We need the board that closes the underside of a record player and is seen as its lower edge. Measure from the spindle axis, x to the rear and y to the left, heights down from the plinth's underside.

- The plinth's skirt spans x −251.5 to 195.5 and y −337.5 to 222.5, with front corners of 20 mm radius.
- Four M6 studs come down at x −217.5 and 161.5, y −295.5 and 180.5. They carry the feet, so the player's weight bypasses the board. Each takes a washer 12 across and a nut, 6.8 high together.
- The feet are 55 across; their tops lie 24 down.
- The motor's pan, 278 across on the axis, reaches 14 down, with leads beside it.
- A signal plug is pushed up by hand at (88.5, −217.5).

Living-room use; 2,000 a year.

The board hides the pan and carries only itself, so looks and flatness matter more than strength. I use veneered plywood 22 mm thick, which covers the pan's 14 mm and stays 2 mm above the feet.

It is routed on a vacuum table, stained and varnished. Front and sides sit 1.5 mm inside the skirt; the rear is flush. The lower edge is rounded to 4 mm and the upper one chamfered by 1.5.

A 300 mm hole leaves 11 mm round the pan for leads, and still 45 mm of wood behind it. A 50 mm hole gives fingers room at the plug. The studs pass through 6.6 mm holes. Wells 20 across and 7 deep sink washer and nut completely, and leave 15 mm of plywood under the clamp.

The model, in CadQuery:

```python
"""Base. Veneered plywood. z runs up from the floor under the feet; the plinth's underside is at z = 44."""

import cadquery as cq


def corners(centre, half_x, half_y):
    return [(centre[0] + i * half_x, centre[1] + j * half_y) for i in (-1, 1) for j in (-1, 1)]


PLINTH_AT, PLINTH_D, PLINTH_W, PLINTH_R = (-28, -57.5), 447, 560, 20
FOOT_H = 22
NUT_WELL = 20
NUT_WELL_Z = 29
BASE_T, BASE_INSET, BASE_CORNER, BASE_ROUND, BASE_BEVEL = 22, 1.5, 4.5, 4, 1.5
FEET = corners(PLINTH_AT, PLINTH_D / 2 - 34, PLINTH_W / 2 - 42)
PAN_OPENING = 300
CABLE_OPENING = 50
ARM_AT = (88.5, -217.5)


# The plinth's plan, set in from its front and sides
base = (
    cq.Workplane("XY", origin=(PLINTH_AT[0] + BASE_INSET / 2, PLINTH_AT[1], FOOT_H))
    .rect(PLINTH_D - BASE_INSET, PLINTH_W - 2 * BASE_INSET)
    .extrude(BASE_T)
    .edges("|Z and <X")
    .fillet(PLINTH_R - BASE_INSET)
    .edges("|Z and >X")
    .fillet(BASE_CORNER)
    .faces("<Z")
    .edges()
    .fillet(BASE_ROUND)
    .faces(">Z")
    .edges()
    .chamfer(BASE_BEVEL)
)

# Openings and foot bolt holes, then the nut wells from below
result = (
    base.copyWorkplane(cq.Workplane("XY", origin=(0, 0, FOOT_H)))
    .pushPoints([(0, 0)])
    .circle(PAN_OPENING / 2)
    .cutBlind(BASE_T)
    .pushPoints([ARM_AT])
    .circle(CABLE_OPENING / 2)
    .cutBlind(BASE_T)
    .pushPoints(FEET)
    .circle(6.6 / 2)
    .cutBlind(BASE_T)
    .pushPoints(FEET)
    .circle(NUT_WELL / 2)
    .cutBlind(NUT_WELL_Z - FOOT_H)
)
```
